The part links a small robot joint's reducer to the next link. Zero is the middle of the seam between them; minus points into the next link.

- Reducer: output ring 59.96 mm across, face at −2.5 with an O-ring in it, sixteen M3 threads on a 54 mm circle.
- Next link: a socket with a 75 mm bore down to −3.3, then a ramp to a 74 mm land for a 1.5 mm O-ring, and a shoulder at −9.5. Eight radial M3 screws at −0.25, at 22.5° and every 45°, reach in to radius 32.3. A 3.1 mm notch at 0° sets the angle.
- A cable tube, 11.95 mm across, is bonded in the middle from −2.5 to −9.5.
- The joint's housing begins at +4.5.

Peak torque is 56 N m, with the link's bending on top. The seam is opened for repairs. Grease must stay inside. 1,800 a year.

Two bolted joints have to fit into 14 mm of length, one along the axis and one across it. The flange is a turned disc with a 60 mm pocket for the reducer's ring and a 74.94 mm spigot for the socket.

The wall between them is 7.5 mm, and the eight radial M3 threads run through all of it. If they alone took the torque, each would carry 56 ÷ (0.0375 × 8) = 187 N. They are reopened in service, so I choose 7075-T6 for stronger threads than 6061 would give.

The sixteen axial screws carry 56 ÷ (0.027 × 16) = 130 N each. Their heads are sunk, to stay inside the spigot's end. The front part of the spigot is 1 mm smaller and holds the O-ring, which passes the socket's screw holes without touching them. A reamed hole takes the clocking pin. Between tube seat and screws a recess leaves a 3 mm web and saves weight.

CAD program (build123d, mm):

```python
"""Wrist output flange."""

import math
from types import SimpleNamespace as Sizes
from build123d import *

SCREW = {2.5: Sizes(pitch=0.45, clear=2.9, head=4.5, key=2), 3: Sizes(pitch=0.5, clear=3.4, head=5.5, key=2.5, sunk=6.72),
         4: Sizes(pitch=0.7, clear=4.5, head=7, key=3, sunk=8.96), 5: Sizes(pitch=0.8, clear=5.5, head=8.5, key=4, sunk=11.2),
         6: Sizes(pitch=1, clear=6.6, head=10, key=5), 8: Sizes(pitch=1.25, clear=9, head=13, key=6)}
LEAD_IN = 0.5
TIGHT = 0.02
LARGE_SEAM = Sizes(name="Large", ring=116, width=11, lip=112, bore=105, land=104, spigot=104.94, throat=97, depth=11, gap=0.5, slide=1, screws=12, m=4, screw=10)
WRIST_SEAM = Sizes(name="Wrist", ring=84, width=9, lip=81, bore=75, land=74, spigot=74.94, throat=69, depth=9.5, gap=0.5, slide=1, screws=8, m=3, screw=8)
O_GROOVE = 2
O_DEPTH = 1.2
O_LAND = 1.8
NOSE_Z = -3
PIN_D = 3
BEARINGS = {b[3]: b for b in ((30, 42, 7, 6806, 26), (25, 32, 4, 6705, 7), (17, 23, 4, 6703, 4), (12, 18, 4, 6701, 3))}
LARGE = Sizes(
    name="Large", seam=LARGE_SEAM, barrel=120, height=75, reach=70, top=146, split=121, crown=7, bead=6, pillar_r=43,
    wall=4, cap_wall=2.4, rib_r=50, floor=43, bed=41, deck=88, boss_r=41.5, plate_d=94, plate_t=8, flat=43,
    size=25, ratio=100, brim=88, gear=110, gear_pcd=102, spline=85, spline_pcd=77, teeth=63.5, face=-3, spline_w=10, race_z=11, seat=34, spline_seal=66, brim_seal=92,
    m=4, gear_screw=30, flange_screw=20, plate_screw=14, hub=46, hub_z=25, shaft_bore=20, shaft_room=22, shaft_pcd=25,
    front=BEARINGS[6806], front_z=34, rear=BEARINGS[6806], support=BEARINGS[6703], seal=(30, 37, 4), tube_seal=(17, 23, 3), washer=1.2, preload=120, snap_ring=(29.2, 2.3, 1.5),
    stator=70, stack=32, coil=5, rim=2.5, stator_bore=51, rotor_bore=40,
    brake=70, brake_l=16, brake_pcd=62, brake_m=3, brake_screw=25, brake_disc=2.5, brake_hub=8, read_head="iC-MU150", pole=1.5, motor_ring=64, output_ring=34,
    tube_bore=14, pillar=25, post=30, post_r=42.5, board_d=94, drive_hole=20, bridge_r=34, pad=(9, 41), plug_r=37, axis_plug_r=15, data_r=22,
    rise=51, bend=13, neck_r=48, neck_plug_r=37, bight=32, core=2.9, lead=2.1,
    rated=140, peak=204, speed=210, motor_torque=2.2, amps=16, rpm=3600, brake_torque=2,
    grams=Sizes(spline=170, flexspline=120, cam=160, outer=440, inner=420, stator=290, windings=185, magnets=154, brake=235, armature=42, disc=30, motor_ring=7, output_ring=3.5, snap_ring=2.6, shims=(0.9, 0.5)))
SMALL = Sizes(
    name="Wrist", seam=WRIST_SEAM, barrel=86, height=53, reach=52, top=108, split=88.5, crown=5, bead=5, pillar_r=31,
    wall=3.4, cap_wall=2.2, rib_r=35.5, floor=37, bed=34, deck=61, boss_r=29.5, plate_d=73, plate_t=4.5, flat=29,
    size=17, ratio=80, brim=63, gear=80, gear_pcd=74, spline=60, spline_pcd=54, teeth=43.2, face=-2.5, spline_w=6.5, race_z=8, seat=28, spline_seal=45, brim_seal=66,
    m=3, gear_screw=25, flange_screw=16, plate_screw=10, hub=37, hub_z=20, shaft_bore=15, shaft_room=17, shaft_pcd=20,
    front=BEARINGS[6705], front_z=26.5, rear=BEARINGS[6705], support=BEARINGS[6701], seal=(25, 32, 4), tube_seal=(12, 18, 3), washer=1, preload=60, snap_ring=(24.3, 1.4, 1.2),
    stator=50, stack=14, coil=4, rim=2, stator_bore=35, rotor_bore=28,
    brake=52, brake_l=12, brake_pcd=45, brake_m=2.5, brake_screw=18, brake_disc=1.8, brake_hub=6, read_head="iC-MU", pole=1.28, motor_ring=55, output_ring=29,
    tube_bore=10, pillar=20, post=25, post_r=32.5, board_d=70, drive_hole=17, bridge_r=22, pad=(6, 29), plug_r=27, axis_plug_r=11, data_r=17,
    rise=37, bend=10, neck_r=33.5, neck_plug_r=24.5, bight=23, core=2.2, lead=1.8,
    rated=24, peak=56, speed=360, motor_torque=0.42, amps=5.6, rpm=4900, brake_torque=0.5,
    grams=Sizes(spline=60, flexspline=58, cam=47, outer=175, inner=230, stator=74, windings=58, magnets=29, brake=85, armature=20, disc=13, motor_ring=6, output_ring=3, snap_ring=1, shims=(0.75, 0.25)))
SPLINE_SCREWS = 16
PILOT_L = 3
WAVE_WEB = 7
RETAINER_T = 2.28
TUBE_FLOAT = 0.7
RING_T = 1
READ_HEAD = 0.9
READ_GAP = 0.4
MOTOR_HUB_L = 5
OUTPUT_HUB_L = 3.5
OUTPUT_HUB_T = 1
MOTOR_SHIM = 0.6
OUTPUT_SHIM = 1
FLANGE_WEB = 3
FLANGE_HUB = 3
BOARD_T = 1.6
STANDOFF = 6
CLINCH_L = 4
POWER = Sizes(plug="Plug", socket="Socket", w=10.2, body=10.2, h=5.2, plug_l=6, nose=5, socket_l=8, pins=2, pin=2, pitch=5, back=0)
SLIM = Sizes(plug="Slim plug", socket="Slim socket", w=6.9, body=7.5, h=4.4, plug_l=6, nose=5, socket_l=8, pins=2, pin=1.3, pitch=3.5, back=0)
LARGE.axis_plug, SMALL.axis_plug = POWER, SLIM
for j in (LARGE, SMALL):  # heights that follow from the above
    j.stack_z = j.bed + 1 + j.coil
    j.pilot_z = j.deck - PILOT_L
    j.shaft_z = j.face + WAVE_WEB
    j.brake_z = j.deck + j.plate_t
    j.retainer_z = j.brake_z - RETAINER_T
    j.rear_z = j.retainer_z - j.rear[2]
    j.flats_z = j.brake_z + TUBE_FLOAT
    j.hub_end = j.brake_z + 1 + j.brake_hub
    j.control_z = j.brake_z + j.pillar
    j.ring_z = j.control_z - READ_HEAD - READ_GAP - RING_T
    j.shaft_end = j.ring_z - OUTPUT_HUB_T - TUBE_FLOAT
    j.hub_shoulder = j.shaft_end - MOTOR_HUB_L - MOTOR_SHIM
    j.tube_end = j.ring_z - OUTPUT_HUB_T + OUTPUT_HUB_L
    j.lip_z = j.tube_end + OUTPUT_SHIM
    j.spreader_z = j.brake_z + j.post
    j.drive_z = j.spreader_z + CLINCH_L
    j.drive_top = j.drive_z + BOARD_T
    j.boss_z = j.drive_top + STANDOFF
    j.lead_z = j.stack_z + j.stack + j.coil / 2
    j.tube = j.support[0]
    j.drive_seat, j.hub_seat, j.drive_flats = (j.rear[0] - step for step in (1, 2, 3))
    j.support_z = j.shaft_end - j.tube_seal[2] - TUBE_FLOAT - j.support[2]
UP = (Align.CENTER, Align.CENTER, Align.MIN)
FLIP = Rot(180, 0, 0)


def polar(r, angle, z=0):
    return Vector(r * math.cos(math.radians(angle)), r * math.sin(math.radians(angle)), z)


def spaced(count, first=0):
    return [first + k * 360 / count for k in range(count)]


def downward(r, z, angles):
    return [Pos(polar(r, a, z)) * FLIP for a in angles]


def outward(r, z, angles):
    """Places round a cylinder, looking away from its axis."""
    return [Location(Plane(polar(r, a, z), x_dir=(0, 0, 1), z_dir=polar(1, a))) for a in angles]


def chamfered(points):
    """Points (r, z) of an outline; a third number breaks that corner by so much."""
    out = []
    for before, here, after in zip(points[-1:] + points[:-1], points, points[1:] + points[:1]):
        for near in (before, after) if len(here) == 3 else ():
            step = here[2] / math.dist(here[:2], near[:2])
            out.append((here[0] + (near[0] - here[0]) * step, here[1] + (near[1] - here[1]) * step))
        out += [here] if len(here) == 2 else []
    return out


def half_section(points):
    """The sketch that a round piece is revolved from."""
    with BuildSketch(Plane.XZ) as section:
        with BuildLine():
            Polyline(*chamfered(list(points)), close=True)
        make_face()
    return section.sketch


def ring_section(inner, outer, low, high, edge=0):
    corner = (edge,) if edge else ()
    return half_section([(inner / 2, low, *corner), (outer / 2, low, *corner), (outer / 2, high, *corner), (inner / 2, high, *corner)])


def seam_screw_angles(seam):
    return spaced(seam.screws, 180 / seam.screws)


def o_ring_z(seam):
    return -seam.depth + O_LAND + O_GROOVE / 2


def spigot_nose(seam):
    return seam.land - (seam.bore - seam.spigot)


def o_ring_root(seam):
    return seam.land - 2 * O_DEPTH


def spigot_outside(seam):
    """From the spigot's end up over its O-ring groove to the step that carries the screws."""
    r, root, z = spigot_nose(seam) / 2, o_ring_root(seam) / 2, o_ring_z(seam)
    groove = [(r, z - O_GROOVE / 2), (root, z - O_GROOVE / 2), (root, z + O_GROOVE / 2), (r, z + O_GROOVE / 2)]
    return [(r, -seam.depth, LEAD_IN), *groove, (r, NOSE_Z), (seam.spigot / 2, NOSE_Z)]


def spigot_holes(seam, inside):
    """Tapped holes through a spigot's wall, and the reamed hole of the clocking pin."""
    with BuildPart() as holes:
        with Locations(*outward(inside / 2 - 1, -seam.gap / 2, seam_screw_angles(seam))):
            Cylinder(seam.m / 2, (seam.bore - inside) / 2 + 2, align=UP)
        with Locations(*outward(inside / 2 - 1, -seam.gap / 2, [0])):
            Cylinder((PIN_D - TIGHT) / 2, (seam.bore - inside) / 2 + 2, align=UP)
    return holes.part


def spline_angles():
    return spaced(SPLINE_SCREWS)


def flange_screw_seat(j):
    return -j.seam.depth + j.m + 0.4


def output_flange_outline(j):
    """Outside from the spigot's end to the rim, and the pocket for the circular spline with the tube's seat."""
    seam, top = j.seam, j.seam.width / 2
    outside = [*spigot_outside(seam), (seam.spigot / 2, top, LEAD_IN)]
    pocket = [(j.spline / 2, top, LEAD_IN), (j.spline / 2, j.face), (j.tube / 2, j.face, 0.3), (j.tube / 2, -seam.depth)]
    return outside, pocket


def flange_relief(j):
    """Inside, outside and floor of the recess between the tube's hub and the screws."""
    return j.tube + 2 * FLANGE_HUB, j.spline_pcd - SCREW[j.m].head - 4, j.face - FLANGE_WEB


j = SMALL

outside, pocket = output_flange_outline(j)
inner, outer, floor = flange_relief(j)
with BuildPart() as flange:
    revolve(half_section([*outside, *pocket]), Axis.Z)
    revolve(ring_section(inner, outer, -j.seam.depth, floor), Axis.Z, mode=Mode.SUBTRACT)
    with Locations(*downward(j.spline_pcd / 2, -j.seam.depth, spline_angles())):
        CounterBoreHole(SCREW[j.m].clear / 2, SCREW[j.m].head / 2 + 0.5, flange_screw_seat(j) + j.seam.depth, j.seam.depth)
    add(spigot_holes(j.seam, j.spline), mode=Mode.SUBTRACT)

result = flange.part
```
